Design the left-handed propeller for a ducted underwater thruster: 50 N toward the inlet at 3,500 rpm, turning clockwise seen from the inlet, with at most 0.4 N m. It also runs in reverse.

Datum: the inlet plane, distances measured downstream. The throat is 78 mm across from 13 to 28. The propeller fits over a rotor 35 mm across that ends at 24, with a 10 mm boss beyond, two M3 threads on an 11 mm radius and two 4 mm vents at right angles to them. Fixed hubs 40 mm across end 4 upstream and begin again at 28. Ahead, fixed struts slope from 4 upstream at radius 22 to 11 downstream at radius 40. Vanes begin at 30. Sea water. Fifteen a year.

Twisted blades in small numbers suit powder printing in PA12, with no mould and no corrosion.

At 3,500 rpm a pitch of 80 mm moves 4.7 m/s. The annulus between hub and throat needs a 3.7 m/s jet for 50 N, so there is room for slip. I expect 0.39 N m, close to the limit and to be measured. Three blades reach 76 mm across, 1 mm clear of the throat. Their lens-shaped sections are alike fore and aft, which suits reversing, and their edges stay 1 mm thick so that they print.

A blade carries 17 N about 10 mm outside the hub. Its root, roughly 24 x 3 mm, has a modulus near 20 mm³, so about 9 MPa.

The hub is 40 mm across, flush with its fixed neighbours and 1 mm from each. Its 35.5 mm bore slips over the rotor, and a 3 mm end wall takes two M3 screws and repeats the vents.

The part in CadQuery (millimetres):

```python
"""Left propeller. The inlet plane is z = 0 and z points upstream, so places downstream are negative."""

import math
import cadquery as cq

M3_CLEAR = 3.4
DUCT_L = 45
HUB_R = 20
PRINT_PLAY = 0.2
BASE_BACK = 4
CAN_D = 35
BELL_BACK = -24
BOSS_D = 10
BELL_SCREW_R = 11
VENT_D = 4
PROP_R, PROP_CAP_T, BLADES, PROP_PITCH, BLADE_Z, BLADE_EDGE = 38, 3, 3, 80, -17, 1  # 50 N at 3,500 rpm and 0.39 N m
BLADE_SECTIONS = [(16, 22, 3.2), (28, 29, 2.6), (39, 26, 1.8)]  # radius, chord, thickness


def drum(d, z0, z1):
    return cq.Workplane("XY", origin=(0, 0, z0)).circle(d / 2).extrude(z1 - z0)


def countersink(d, at, along):
    return cq.Workplane(obj=cq.Solid.makeCone(d / 2, 0, d / 2, cq.Vector(*at), cq.Vector(*along)))


def blade_section(r, chord, thickness):
    """A lens with blunt edges, set to the pitch at that radius."""
    pitch_angle = math.atan(PROP_PITCH / (2 * math.pi * r))
    plane = cq.Plane(
        origin=(r, 0, BLADE_Z),
        xDir=(0, math.cos(pitch_angle), math.sin(pitch_angle)),
        normal=(1, 0, 0),
    )
    return (
        cq.Workplane(plane)
        .moveTo(-chord / 2, -BLADE_EDGE / 2)
        .threePointArc((0, -thickness / 2), (chord / 2, -BLADE_EDGE / 2))
        .lineTo(chord / 2, BLADE_EDGE / 2)
        .threePointArc((0, thickness / 2), (-chord / 2, BLADE_EDGE / 2))
        .close()
        .val()
    )


def blade():
    sections = [blade_section(*row) for row in BLADE_SECTIONS]
    wing = cq.Workplane(obj=cq.Solid.makeLoft(sections))
    return wing.intersect(drum(2 * PROP_R, -DUCT_L, 0))


def make_right_propeller():
    wing = blade()
    propeller = drum(2 * HUB_R, BELL_BACK - PROP_CAP_T, BASE_BACK - 1)
    for i in range(BLADES):
        propeller = propeller.union(wing.rotate((0, 0, 0), (0, 0, 1), i * 360 / BLADES))
    return (
        propeller
        .cut(drum(CAN_D + 0.5, BELL_BACK, BASE_BACK))
        .cut(countersink(CAN_D + 2, (0, 0, BASE_BACK - 1), (0, 0, -1)))
        .faces("<Z").workplane(origin=(0, 0, 0))
        .hole(BOSS_D + 2 * PRINT_PLAY)
        .pushPoints([(BELL_SCREW_R, 0), (-BELL_SCREW_R, 0)])
        .hole(M3_CLEAR)
        .pushPoints([(0, BELL_SCREW_R), (0, -BELL_SCREW_R)])
        .hole(VENT_D)
    )


right = make_right_propeller()

result = right.mirror("XZ", (0, 0, 0))
```
